An 8 mm exhaust tube that carries a small condenser, about 0.1 kg, stands in the lid of a glass fermenter, and this screw fixes it at any height by hand or with a key from above. Measured down from the lid's top face, the port has an M14 × 1 thread 8 mm deep and a seat at 9.5 mm, on which a plastic olive lies over an O-ring; the olive's foot is 12.4 mm across and 1.5 mm high, and its cone narrows from 11.6 to 8.6 mm over the next 4 mm. Beside the port's axis a bearing housing begins at 12 mm and a relief valve, 11.5 mm across, stands at 15.9 mm, the condenser begins 72 mm above the lid, the whole is steamed at 121 °C with 0.4 bar at most inside, and 200 are made a year.

Turning this screw must close the olive on the tube and hold it down over the O-ring. So its lower end has an inside cone with the olive's own taper, 0.75 mm in diameter per millimetre. With the nose 7.5 mm below the lid's face, 0.5 mm is left before it meets the olive's foot.

The load is small: 0.4 bar on an 8 mm tube pushes with 0.04 × 50 = 2 N, and the condenser weighs 1 N. The passage is 8.2 mm, so the tube slides while the gland is loose.

The head is 18 mm across and knurled for fingers. It leaves about 1 mm to the relief valve, where no spanner fits, so two 2.5 mm holes, 13 mm apart, take a pin key from above. The head's underside stands 8 mm above the lid, so the screw always tightens on the olive and never on the lid.

It is turned from 316L bar, which bears the steam and the damp exhaust.

The model, in OpenSCAD:

```openscad
// Condenser gland.

$fn = 96;

eps = 0.01;
EDGE = 0.5;
VENT_D = 8;
TUBE_PLAY = 0.2;
GLAND_M = 14;
GLAND_THREAD = 6.5;
GLAND_SEAT = 9.5;
GLAND_D = 18;
GLAND_NECK = 8;
GLAND_H = 19;
GLAND_NOSE = 7.5;
// a pin key tightens the gland from above
KEY_PIN_D = 2.5;
KEY_PIN_SPAN = 13;
KEY_PIN_DEEP = 4;
OLIVE_FOOT = 1.5;
OLIVE_WEDGE = 3.6;
OLIVE_SLOPE = 0.75;

// Just under a thread's core.
function root(d, pitch) = round((d - 1.4 * pitch) * 10) / 10;

// Knurled, with a thread of pitch 1 and holes for the pin key.
module port_screw(head, thread, nose) {
    core = root(thread, 1);
    difference() {
        rotate_extrude()
            polygon([
                [0, -nose],
                [core / 2, -nose],
                [core / 2, -GLAND_THREAD - (thread - core) / 2],
                [thread / 2, -GLAND_THREAD],
                [thread / 2, GLAND_NECK],
                [head / 2 - EDGE, GLAND_NECK],
                [head / 2, GLAND_NECK + EDGE],
                [head / 2, GLAND_H - EDGE],
                [head / 2 - EDGE, GLAND_H],
                [0, GLAND_H]
            ]);
        for (x = [-KEY_PIN_SPAN / 2, KEY_PIN_SPAN / 2])
            translate([x, 0, GLAND_H - KEY_PIN_DEEP])
                cylinder(d = KEY_PIN_D, h = KEY_PIN_DEEP + eps);
    }
}

// Passage for the tube, widened at the foot to wedge the olive.
module tube_passage(tube) {
    foot = OLIVE_FOOT - GLAND_SEAT;
    passage = tube + TUBE_PLAY;
    rotate_extrude()
        polygon([
            [0, foot],
            [(tube + OLIVE_WEDGE) / 2, foot],
            [passage / 2, foot + (OLIVE_WEDGE - TUBE_PLAY) / OLIVE_SLOPE],
            [passage / 2, GLAND_H + eps],
            [0, GLAND_H + eps]
        ]);
}

difference() {
    port_screw(GLAND_D, GLAND_M, GLAND_NOSE);
    tube_passage(VENT_D);
}
```
